Here is the magnet pot of a spring-applied brake, which must hold a shaft when power is off. z = 0 is its pole face; the armature sits 0.15 mm ahead of it when shut.

- Coil: ring 57.7 to 77.8 across, 15.5 deep, potted in; its two 1.5 mm leads leave rearward at x ±0.9, y −34.5.
- Six springs, 8 across, on a 90 circle every 60° from 0°; each gives 162 N when 17.15 long.
- Three spacers, 8 across and 13.45 long, on 89 at 90°, 210°, 330°, with M5 screws through them. Armature and disc, 11.8 together, and the gap lie between pole face and spacer ends. They take 20 N m.
- Behind: a shield with a 102 bore, 3 deep, and M5 screws on 87 at 30°, 150°, 225°, 315°.
- Motor leads pass at the bottom: three of 2.6 at x −6, 0, 6, y −45.2, and two thin ones at y −49.6.
- The shaft, 25 across, runs through the middle. Its circlip, 34 across, stays 5.8 ahead of the pole face.

Dry; 3,000 a year.

The body has to carry magnetic flux, so it is mild steel S235, turned from bar, milled, and zinc coated against rust.

Its outside is 101.94, which centres it in the shield. The 36 bore clears the shaft by 5.5 all round. At 22 deep, it keeps 6 mm of steel behind the 16 mm coil pocket as the flux's way from inner to outer pole.

Spring pockets are 17 deep. With the 0.15 gap the springs are then 17.15 long and give their 162 N.

Each spacer stands in a seat 1.5 deep, so that 13.45 − 1.5 = 11.95 remains for armature, disc and gap. The seat's wall takes the side force, 20 N m / 44.5 mm / 3 = 150 N, and spares the screw.

A notch 23 wide lets the motor leads past, from y −43 outward. A 5 mm hole behind the coil takes its own leads. The fixing threads enter from the back.

The model, in CadQuery:

```python
"""Brake body. The pot of the electromagnet. z = 0 is its pole face."""

from math import cos, radians, sin, tan
import cadquery as cq

M5 = (5.5, 4.2, 10, 11.4)
SPACER_M5 = (*M5[:2], 11, 13)
BRAKE_D = 102
BRAKE_PLAY = 0.06
BRAKE_BORE_D = 36
BRAKE_L = 22
BRAKE_COIL_IN_D, BRAKE_COIL_OUT_D, BRAKE_COIL_DEPTH = 57.5, 78, 16
SPACER_CIRCLE = 89
SPACER_ANGLES = (90, 210, 330)
SPACER_SEAT_D = 8.1
SPACER_SEAT_DEPTH = 1.5
SPRINGS = 6
SPRING_CIRCLE = 90
SPRING_POCKET_D, SPRING_POCKET_DEPTH = 8.5, 17
BRAKE_CIRCLE, BRAKE_ANGLES = 87, (30, 150, 225, 315)  # uneven, so that it goes in one way only
NOTCH_AT, NOTCH_W, NOTCH_R = 43, 23, 5.5
BRAKE_LEAD_AT, BRAKE_LEAD_HOLE_D = 34.5, 5


def slope(angle):
    return tan(radians(angle))


def polar(radius, angle):
    return radius * cos(radians(angle)), radius * sin(radians(angle))


def on_circle(diameter, angles, z=0):
    return [(*polar(diameter / 2, angle), z) for angle in angles]


def tapped_hole(diameter, thread):
    """A blind tapped hole that goes down from z = 0, with its core hole and the drill's point."""
    _, core, tapped, drilled = thread
    return (
        cq.Workplane("XZ")
        .polyline([(0, 0), (diameter / 2, 0), (diameter / 2, -tapped), (core / 2, -tapped), (core / 2, -drilled), (0, -drilled - core / 2 * slope(31))])
        .close()
        .revolve(360, (0, 0), (0, 1))
    )


SPRING_ANGLES = [360 * k / SPRINGS for k in range(SPRINGS)]

rim_r = (BRAKE_D - BRAKE_PLAY) / 2
body = (
    cq.Workplane("XY")
    .circle(rim_r)
    .circle(BRAKE_BORE_D / 2)
    .extrude(-BRAKE_L)
    .faces(">Z").edges().chamfer(0.5)
    .faces("<Z").edges(cq.selectors.RadiusNthSelector(0)).chamfer(0.5)
    .faces("<Z").edges(cq.selectors.RadiusNthSelector(-1)).chamfer(0.8)
)

notch = (
    cq.Workplane("XY")
    .center(0, -NOTCH_AT - 20 / 2)
    .rect(NOTCH_W, 20)
    .extrude(-BRAKE_L)
    .edges("|Z")
    .fillet(NOTCH_R)
)
lead_hole = cq.Workplane("XY").center(0, -BRAKE_LEAD_AT).circle(BRAKE_LEAD_HOLE_D / 2).extrude(-BRAKE_L)
coil = cq.Workplane("XY").circle(BRAKE_COIL_OUT_D / 2).circle(BRAKE_COIL_IN_D / 2).extrude(-BRAKE_COIL_DEPTH)
spring_pockets = (
    cq.Workplane("XY")
    .pushPoints(on_circle(SPRING_CIRCLE, SPRING_ANGLES))
    .circle(SPRING_POCKET_D / 2)
    .extrude(-SPRING_POCKET_DEPTH)
)
spacer_seats = (
    cq.Workplane("XY")
    .pushPoints(on_circle(SPACER_CIRCLE, SPACER_ANGLES))
    .circle(SPACER_SEAT_D / 2)
    .extrude(-SPACER_SEAT_DEPTH)
)
body = body.cut(notch).cut(lead_hole).cut(coil).cut(spring_pockets).cut(spacer_seats)

spacer_hole = tapped_hole(5, SPACER_M5)
for point in on_circle(SPACER_CIRCLE, SPACER_ANGLES):
    body = body.cut(spacer_hole.translate(point))

brake_hole = tapped_hole(5, M5).rotate((0, 0, 0), (1, 0, 0), 180)
for point in on_circle(BRAKE_CIRCLE, BRAKE_ANGLES, -BRAKE_L):
    body = body.cut(brake_hole.translate(point))

result = body
```
